- Bottom end of a pump's chamber stack. Depths are from its upper rim, radii from the axis.
- Above: a chamber 84 mm outside, with a spigot of 81.96 mm that enters 4.5 mm, its end rounded to a radius of 2.5. Its flat shoulder rests on the rim.
- Two straps, 20 x 2.5 mm, run up opposite sides at radius 42. Each hooks under the cup with an inside radius of 3, its floor at depth 51.5. The hook's end turns up inside the cup at radius 33.5 to 36, to depth 46.
- Each strap pulls up with 1,000 N.
- An inlet ring, 66 mm in diameter, is carried inside with its underside at depth 48. The inlet through it is 55 mm.
- Submerged in coolant, 0 to 80 °C.
- Yearly need: 10,000.

The cup has to centre on the spigot and take the pull of both straps at its bottom corner.

It is drawn from 304 sheet, 1.5 mm thick. Boring the rim to 82 mm, 4 mm deep, then still leaves 1 mm of wall, which carries 2,000 N / 261 mm² = 8 MPa. The blank is about 1.9 times the cup's diameter, so it takes two draws; holes and slots are pierced afterwards.

The outside corner has a 3 mm radius, the same as the hooks, so each strap wraps it. Two slots, 21.5 x 5.4 mm, let the hooks' ends through with 0.75 mm to spare at each side.

The middle of the floor is raised 2 mm to form a land for the inlet ring, which is welded there. The 61 mm hole in it stays clear of the inlet.

The model, in FreeCAD:

```python
"""Inlet cup. Heights run up along z, with the upper rim at z = 54: a depth from the rim is 54 - z."""

import math

import FreeCAD as App
import Part
from FreeCAD import Vector

STACK_D = 84
INLET_H = 54
SHEET = 1
END_SHEET = 1.5
SEAM_D = 82
SEAM_DEEP = 4
SEAM_EDGE = 0.2
CUP_HOLE = 61
RING_Z = 6
RING_D = 66
STRAP_W = 20
STRAP_T = 2.5
HOOK_R = 3
HOOK_H = 8
SLOT_W = 5.4
SLOT_Y = 35.8


def turned(*outline):
    """A body of revolution from its (radius, height) corners."""
    points = [Vector(r, 0, z) for r, z in outline]
    face = Part.Face(Part.makePolygon(points + points[:1]))
    return face.revolve(Vector(0, 0, 0), Vector(0, 0, 1), 360)


def drawn(path, t=SHEET):
    """A round pressing from the middle line of its sheet: (radius, height, bend radius)."""
    corners = [Vector(p[0], 0, p[1]) for p in path]
    along = [(b - a).normalize() for a, b in zip(corners, corners[1:])]
    normals = [Vector(-u.z, 0, u.x) for u in along]

    # Points of the middle line with their normals: the ends, and three on each bend
    middle = [(corners[0], normals[0])]
    for i in range(1, len(path) - 1):
        u, v = along[i - 1], along[i]
        n, m = normals[i - 1], normals[i]
        r = path[i][2]
        reach = r * math.tan(u.getAngle(v) / 2)
        start = corners[i] - u * reach
        end = corners[i] + v * reach
        to_centre = r if v.dot(n) > 0 else -r
        half = (n + m).normalize()
        middle += [(start, n), (start + n * to_centre - half * to_centre, half), (end, m)]
    middle.append((corners[-1], normals[-1]))

    # Out along one side of the sheet and back along the other
    out = [p + n * (t / 2) for p, n in middle]
    back = [p - n * (t / 2) for p, n in reversed(middle)]
    edges = []
    for side, other in ((out, back), (back, out)):
        for i in range(0, len(side) - 1, 3):
            edges.append(Part.makeLine(side[i], side[i + 1]))
            if i + 3 < len(side):
                edges.append(Part.Arc(side[i + 1], side[i + 2], side[i + 3]).toShape())
        edges.append(Part.makeLine(side[-1], other[0]))
    face = Part.Face(Part.Wire(edges))
    return face.revolve(Vector(0, 0, 0), Vector(0, 0, 1), 360)


END_MID = END_SHEET / 2
END_R = STACK_D / 2 - END_MID
CUP = [(CUP_HOLE / 2, RING_Z - END_MID), (RING_D / 2, RING_Z - END_MID, 2), (RING_D / 2 + 1.8, STRAP_T + END_MID, 2), (END_R, STRAP_T + END_MID, HOOK_R - END_MID), (END_R, INLET_H)]


def rim_bore(top):
    """The room that is bored in a rim for the next spigot."""
    r = SEAM_D / 2
    return turned((0, top), (r + SEAM_EDGE, top), (r, top - SEAM_EDGE), (r, top - SEAM_DEEP), (r - 1, top - SEAM_DEEP - 1), (0, top - SEAM_DEEP - 1))


def hook_slots():
    length = STRAP_W + 1.5
    pair = []
    for y in (-SLOT_Y, SLOT_Y):
        slot = Part.makeBox(length, SLOT_W, HOOK_H, Vector(-length / 2, y - SLOT_W / 2, 0))
        upright = [e for e in slot.Edges if e.BoundBox.ZLength > HOOK_H / 2]
        pair.append(slot.makeFillet(1, upright))
    return pair


cup = drawn(CUP, END_SHEET)
cup = cup.cut(rim_bore(INLET_H))
for slot in hook_slots():
    cup = cup.cut(slot)

result = cup
Part.show(result)
```
